Fifty times a year, a desktop device's 98 mm wide, 305 mm high tower needs a removable wall for its connection side, screwed to M3 threads at x = ±44.5, heights 52.5, 152.5 and 252.5 mm, and at x = ±29.5, height 301 mm, measured from the middle of its bottom edge with x to the right seen from outside. It holds a supply jack (M8 thread 8 mm long, 4 mm nut) at (4, 20), a 20 mm switch at (-21, 24) and a hand-struck 16 mm stop button at (8, 130), and opens for a network socket 13.5 wide and 16 high at (26.2, 20). That socket reaches 2.5 mm past the plane on which the wall seats, and two 16 mm motor tails at x = -10, heights 78.5 and 226.5 mm, reach 4 mm past it.

The jack settles the panel's thickness: with a 4 mm nut on 8 mm of thread, no more than 4 mm can lie between. A 6 mm plate of aluminium 6061-T6 is therefore milled to a 3 mm skin inside, over 78 x 280 mm, and keeps its full thickness at the screwed rim.

The pocket also makes room for the network socket, which ends 0.5 mm short of the skin behind a 15 x 17 mm window. The motor tails need more, so two 20 mm recesses go 4.5 mm deep. They leave 0.5 mm in front of each tail and a 1.5 mm skin.

Panel holes are 0.2 mm larger than their threads. The screw heads sit in 2 mm deep notches that open to the edge, because a closed seat would leave a thin lip there. Outline and openings are cut from the outer face, the pocket from the inner one, and the wall is anodised black.

The part in FreeCAD (millimetres):

```python
"""Rear wall."""

import FreeCAD as App
import Part
from FreeCAD import Vector

FOOT_H = 3
BASE_T = 10
DECK = FOOT_H + BASE_T
TOWER_W = 98
TOWER_H = 305
END_T, END_CORNER, END_EDGE = 6, 4, 3
SIDE_T, SIDE_X, CAP_T = 8, 44.5, 8
TOWER_MID = TOWER_H / 2
POCKET_R = 8
WALL_SCREW_PITCH, CAP_SCREW_X, NOTCH_W, NOTCH_DEPTH = 100, 29.5, 6.4, 2
WALL_SCREW_ROWS = [TOWER_MID + k * WALL_SCREW_PITCH for k in (-1, 0, 1)]
WALL_SCREWS = [(x, h) for x in (-SIDE_X, SIDE_X) for h in WALL_SCREW_ROWS] + [(x, TOWER_H - CAP_T / 2) for x in (-CAP_SCREW_X, CAP_SCREW_X)]
REAR_POCKET_W, REAR_POCKET_H, REAR_SKIN, TAIL_ROOM_D, TAIL_ROOM_SKIN = 78, 280, 3, 20, 1.5
WINDOW_W, WINDOW_H, WINDOW_R = 15, 17, 1.6
JACK_AT, ROCKER_AT, STOP_AT = (-4, 20), (21, 24), (-8, 130)
JACK_D, ROCKER_D, STOP_D, PANEL_PLAY = 8, 20, 16, 0.2
WAIST_X = 10
WAIST_SPACING = 148
WAIST_HEIGHTS = [TOWER_MID - WAIST_SPACING / 2, TOWER_MID + WAIST_SPACING / 2]
BOARD_T = 1.6
BOARD_CORNER = (9, 19)
STANDOFF_L = 6
NETWORK_AT, NETWORK_SIZE = (82, 14), (21, 16, 13.5)
CLEAR = {2: 2.4, 2.5: 2.7, 3: 3.4, 4: 4.5}


def rounded_box(x, y, w, h, r, depth):
    """A block centred on x, y that stands on z = 0, with its upright edges rounded."""
    box = Part.makeBox(w, h, depth, Vector(x - w / 2, y - h / 2, 0))
    return box.makeFillet(r, [e for e in box.Edges if abs(e.CenterOfMass.z - depth / 2) < 1e-3])


def notch_turn(x):
    """The way in which a wall screw's notch opens to the edge."""
    return {SIDE_X: 0, -SIDE_X: 180}.get(x, 90)


def end_wall():
    """The plate with its screw holes and notches: y is up, and the outer face is at z = END_T."""
    wall = Part.makeBox(TOWER_W, TOWER_H, END_T, Vector(-TOWER_W / 2, 0, 0))
    corners = [e for e in wall.Edges
               if abs(e.CenterOfMass.z - END_T / 2) < 1e-3 and e.CenterOfMass.y > TOWER_H - 1e-3]
    wall = wall.makeFillet(END_CORNER, corners)
    rim = [e for e in wall.Edges if e.CenterOfMass.z > END_T - 1e-3 and e.CenterOfMass.y > 1e-3]
    wall = wall.makeFillet(END_EDGE, rim)

    r = NOTCH_W / 2
    arc = Part.Arc(Vector(0, r, 0), Vector(-r, 0, 0), Vector(0, -r, 0)).toShape()
    sides = Part.makePolygon([Vector(0, -r, 0), Vector(NOTCH_W, -r, 0), Vector(NOTCH_W, r, 0), Vector(0, r, 0)])
    notch = Part.Face(Part.Wire([arc] + sides.Edges)).extrude(Vector(0, 0, NOTCH_DEPTH))
    for x, h in WALL_SCREWS:
        turned = notch.rotated(Vector(0, 0, 0), Vector(0, 0, 1), notch_turn(x))
        wall = wall.cut(turned.translated(Vector(x, h, END_T - NOTCH_DEPTH)))
        wall = wall.cut(Part.makeCylinder(CLEAR[3] / 2, END_T, Vector(x, h, 0)))
    return wall


BOARD_X = -SIDE_X + SIDE_T / 2 + STANDOFF_L
WINDOW_AT = (BOARD_X + BOARD_T + NETWORK_SIZE[2] / 2, BOARD_CORNER[1] + NETWORK_AT[1] - DECK)
PANEL_HOLES = [(JACK_AT, JACK_D + PANEL_PLAY), (ROCKER_AT, ROCKER_D + PANEL_PLAY), (STOP_AT, STOP_D + PANEL_PLAY)]

wall = end_wall()
wall = wall.cut(rounded_box(0, TOWER_MID - CAP_T / 2, REAR_POCKET_W, REAR_POCKET_H, POCKET_R, END_T - REAR_SKIN))
for h in WAIST_HEIGHTS:
    wall = wall.cut(Part.makeCylinder(TAIL_ROOM_D / 2, END_T - TAIL_ROOM_SKIN, Vector(-WAIST_X, h, 0)))
# the places listed above have x to the right seen from inside, so it is reversed here
wall = wall.cut(rounded_box(-WINDOW_AT[0], WINDOW_AT[1], WINDOW_W, WINDOW_H, WINDOW_R, END_T))
for (x, h), d in PANEL_HOLES:
    wall = wall.cut(Part.makeCylinder(d / 2, END_T, Vector(-x, h, 0)))

result = wall.removeSplitter()
Part.show(result)
```
